A classroom robot needs its load-carrying top; 2,000 are made a year. Use x from the centre line and y toward the rear, in mm.

- Carries 25 kg, spread evenly, on brackets with M3 threads at (0, -109), (0, -71) and (±68.5, 95).
- Flat area of at least 140 x 220.
- Tyres begin at x ±82, at y -138 to -58 and 55 to 135.
- The rocking front axle stops against the underside at x ±75, y -116 to -80.
- Takes a computer on 58 x 49 holes, or a microcontroller board with holes at (0, 0), (1.3, 48.3), (-50.8, 15.3) and (-50.8, 43.2) from its first hole, seen from above.
- The computer's lead rises at (0, 64).
- A clear pane covers the front on a 45° downward slope, with M2.5 screws at x ±71 and ±58, 4.2 and 31.8 down the slope. The drive must be visible through it.
- Pupils handle it indoors.

The deck is 2 mm 5052-H32, laser-cut, bent and black anodised. At 155 mm wide it stays inside the tyres and still reaches past the axle's stops at x ±75.

The load bends it between the front and rear brackets, so the long edges turn down 45° as wings. Their roots are 104 mm long, to fit the 113 mm between the tyres. I estimate 55 to 90 MPa, by how widely the load is spread, against a yield of 193; a load test must confirm it.

The nose bends down 45° as a frame round one wide opening for the pane. The pane's screw holes are drilled in a jig after bending, as the upper ones lie only 2.75 mm from the bend.

The computer pattern is cut twice, sharing its middle holes, so the board has two alternative places. A 29 mm hole passes its lead. Cut edges are broken 0.2 mm for pupils' hands.

The part in build123d (millimetres):

```python
"""Upper deck."""

from math import cos, radians, sin
from build123d import *

SHEET, BEND_R = 2, 2
M3_CLEAR = 3.4
M25_CLEAR = 2.9
FRONT_Y = -98
REAR_Y = 95
HALF_WIDTH = 77.5
TAIL = [(HALF_WIDTH, 125.5), (66.5, 132.5), (47, 132.5), (41, 130)]
CORNER_R = 1
WING_Y, WING_ANGLE = -2, 45
WING_ROOT, WING_TIP, WING_LENGTH = 104, 57, 21
WING_SLOT, WING_SLOT_PITCH, WING_SLOT_OUT = (18, 4), 13.8, 11.2
DECK_FRONT, NOSE_ANGLE = -123.5, 45
NOSE = [(HALF_WIDTH, 0), (HALF_WIDTH, 31), (67.5, 36.5), (48.5, 36.5), (44.5, 33.3)]
NOSE_OPENING = [(68.5, 6.7), (63.5, 25.3), (24.5, 25.3), (12, 14.3)]
WINDOW_SCREWS = [(side * x, y) for x, y in ((71, 4.2), (58, 31.8)) for side in (1, -1)]
EDGE_X, EDGE_HOLES_Y, ACCESSORY_D = 68.5, (-96, -62.5, 0, 119.5), 3
HORN_FRONT_Y, HORN_D, HORN_CIRCLE, HORN_SCREW_D = -90, 9, 15, 2.5
SERVO_Y, SERVO_OPENING, SERVO_HOLES = -21, (14.5, 26), [(x, y) for x in (5, -5) for y in (-37.5, 11.5)]
SERVO_BULGE_Y, SERVO_BULGE_D, SERVO_NOTCH_D = -26, 15.5, 3.5
CROSS_Y, CROSS_R, CROSS_SLOT = -84.5, 35.5, (13.5, 3)
OVAL_X, OVAL = 37.5, (31, 12)
CABLE_HOLE_Y, CABLE_HOLE_D = 58.5, 29
VENT_AT, VENT_PITCH, VENT = (36, 56), 22.3, (33, 6)
COMPUTER_AT, COMPUTER_PITCH = (11, 71.5), (58, 49)  # Raspberry Pi pattern, twice
UNO_HOLES = [(19.4, 44.3), (20.7, 92.6), (-31.4, 59.6), (-31.4, 87.5)]  # Arduino Uno pattern, components up and USB toward +x
SWITCH_Y, SWITCH_OPENING = 120.5, (15, 9)
EDGE_BREAK = 0.2  # brushed onto the cut edges of both sides, as the deck is too long to tumble
PIVOT_SCREW_IN = 8
FRAME_DEPTH = 45
BEARING_W = 4
BEARING_FLANGE_T = 1
SHIM_T = 0.5
FRAME_FRONT, FRAME_BACK = FRONT_Y - FRAME_DEPTH / 2, FRONT_Y + FRAME_DEPTH / 2
PIVOT_GAP = BEARING_W - BEARING_FLANGE_T - SHEET + SHIM_T
PIVOT_WEBS_Y = (FRAME_FRONT + SHEET + PIVOT_GAP, FRAME_BACK - PIVOT_GAP - SHEET)


def bend_start(origin, way, inward):
    return Plane(origin, x_dir=Vector(way).cross(Vector(inward)), z_dir=inward)


def bend_axis(start):
    return Axis(start.origin + start.z_dir * BEND_R, start.x_dir)


def bend_section(start, width):
    with BuildSketch(Plane(start.origin, x_dir=start.x_dir, z_dir=start.y_dir)) as section:
        Rectangle(width, SHEET, align=(Align.CENTER, Align.MIN))
    return section.sketch


def flange_plane(start, angle):
    s, c = sin(radians(angle)), cos(radians(angle))
    return Plane(start.origin + (start.y_dir * s + start.z_dir * (1 - c)) * BEND_R, x_dir=start.x_dir, z_dir=start.z_dir * c - start.y_dir * s)


def both_sides(half):
    return half + [(-x, y) for x, y in reversed(half)]


def cut_edges(sheet):
    """Where the outline, the openings and the holes meet either side of the sheet."""
    normals = {}
    for face in sheet.faces():
        for edge in face.edges():
            normals.setdefault(edge, []).append(face.normal_at(edge @ 0.5))
    square = ShapeList(edge for edge, sides in normals.items() if abs(sides[0].dot(sides[-1])) < 0.01)
    return square.filter_by(lambda e: abs(e.length - SHEET) > 0.001)


def wing_starts(z, inward):
    return [bend_start((side * HALF_WIDTH, WING_Y, z), (side, 0, 0), inward) for side in (1, -1)]


NOSE_START = bend_start((0, DECK_FRONT, 0), (0, -1, 0), (0, 0, -1))
DECK_WINGS = wing_starts(0, (0, 0, -1))


def wing_face(start):
    """Trapezoid with three slots that run outward and forward."""
    with BuildSketch() as wing:
        Polygon(*both_sides([(WING_ROOT / 2, 0), (WING_TIP / 2, WING_LENGTH)]), align=None)
        fillet(wing.vertices().group_by(Axis.Y)[-1], CORNER_R)
        with Locations((0, WING_SLOT_OUT)), GridLocations(WING_SLOT_PITCH, 0, 3, 1):
            SlotOverall(*WING_SLOT, rotation=-45 * start.x_dir.Y, mode=Mode.SUBTRACT)
    return wing.sketch


def nose_face():
    """A trim frame, not a bumper: its side strips reach 0.9 of yield at the drives' greatest push, 100 N."""
    with BuildSketch() as nose:
        Polygon(*both_sides(NOSE), align=None)
        fillet(nose.vertices().filter_by(lambda v: v.Y > 0), CORNER_R)
        Polygon(*both_sides(NOSE_OPENING), align=None, mode=Mode.SUBTRACT)
    return nose.sketch


DECK_SCREWS = [(0, y + PIVOT_SCREW_IN) for y in PIVOT_WEBS_Y] + [(side * EDGE_X, REAR_Y) for side in (1, -1)]


def deck_face():
    with BuildSketch() as deck:
        Polygon(*both_sides([(HALF_WIDTH, DECK_FRONT), *TAIL]), align=None)
        fillet(deck.vertices().filter_by(lambda v: v.Y > 0), CORNER_R)
        # Screws into the brackets
        with Locations(*DECK_SCREWS):
            Circle(M3_CLEAR / 2, mode=Mode.SUBTRACT)
        # Holes for the user's equipment
        with Locations(*[(side * EDGE_X, y) for y in EDGE_HOLES_Y for side in (1, -1)], *UNO_HOLES):
            Circle(ACCESSORY_D / 2, mode=Mode.SUBTRACT)
        with Locations(COMPUTER_AT), GridLocations(*COMPUTER_PITCH, 2, 3):
            Circle(ACCESSORY_D / 2, mode=Mode.SUBTRACT)
        # Servo horn patterns and servo seat
        with Locations((0, HORN_FRONT_Y), (0, 0)):
            Circle(HORN_D / 2, mode=Mode.SUBTRACT)
            with PolarLocations(HORN_CIRCLE / 2, 4):
                Circle(HORN_SCREW_D / 2, mode=Mode.SUBTRACT)
        with Locations((0, SERVO_Y)):
            RectangleRounded(*SERVO_OPENING, CORNER_R, mode=Mode.SUBTRACT)
        with Locations((0, SERVO_BULGE_Y)):
            Circle(SERVO_BULGE_D / 2, mode=Mode.SUBTRACT)
        with Locations((0, SERVO_Y - SERVO_OPENING[1] / 2)):
            Circle(SERVO_NOTCH_D / 2, mode=Mode.SUBTRACT)
        with Locations(*SERVO_HOLES):
            Circle(M3_CLEAR / 2, mode=Mode.SUBTRACT)
        with Locations((0, CROSS_Y)), PolarLocations(CROSS_R, 4, 45):
            SlotOverall(*CROSS_SLOT, mode=Mode.SUBTRACT)
        # Cable ways, vents and switch opening
        with GridLocations(2 * OVAL_X, 0, 2, 1):
            SlotOverall(*OVAL, rotation=90, mode=Mode.SUBTRACT)
        with Locations((0, CABLE_HOLE_Y)):
            Circle(CABLE_HOLE_D / 2, mode=Mode.SUBTRACT)
        for side in (1, -1):
            with Locations((side * VENT_AT[0], VENT_AT[1] + VENT_PITCH)), GridLocations(0, VENT_PITCH, 1, 3):
                SlotOverall(*VENT, rotation=45 * side, mode=Mode.SUBTRACT)
        with Locations((0, SWITCH_Y)):
            RectangleRounded(*SWITCH_OPENING, CORNER_R, mode=Mode.SUBTRACT)
    return deck.sketch


def window_screw_places():
    return [flange_plane(NOSE_START, NOSE_ANGLE).location * Pos(x, y) for x, y in WINDOW_SCREWS]


with BuildPart() as deck:
    extrude(deck_face(), SHEET)
    revolve(bend_section(NOSE_START, 2 * HALF_WIDTH), bend_axis(NOSE_START), NOSE_ANGLE)
    extrude(flange_plane(NOSE_START, NOSE_ANGLE) * nose_face(), -SHEET)
    for start in DECK_WINGS:
        revolve(bend_section(start, WING_ROOT), bend_axis(start), WING_ANGLE)
        extrude(flange_plane(start, WING_ANGLE) * wing_face(start), -SHEET)
    # The break runs out in the inside corners at the wings' bends
    wing_bends = deck.edges().filter_by(GeomType.CIRCLE).filter_by(Plane.XZ)
    chamfer(cut_edges(deck.part) - wing_bends, EDGE_BREAK)
    with Locations(*window_screw_places()):
        Hole(M25_CLEAR / 2, SHEET)

result = deck.part
```
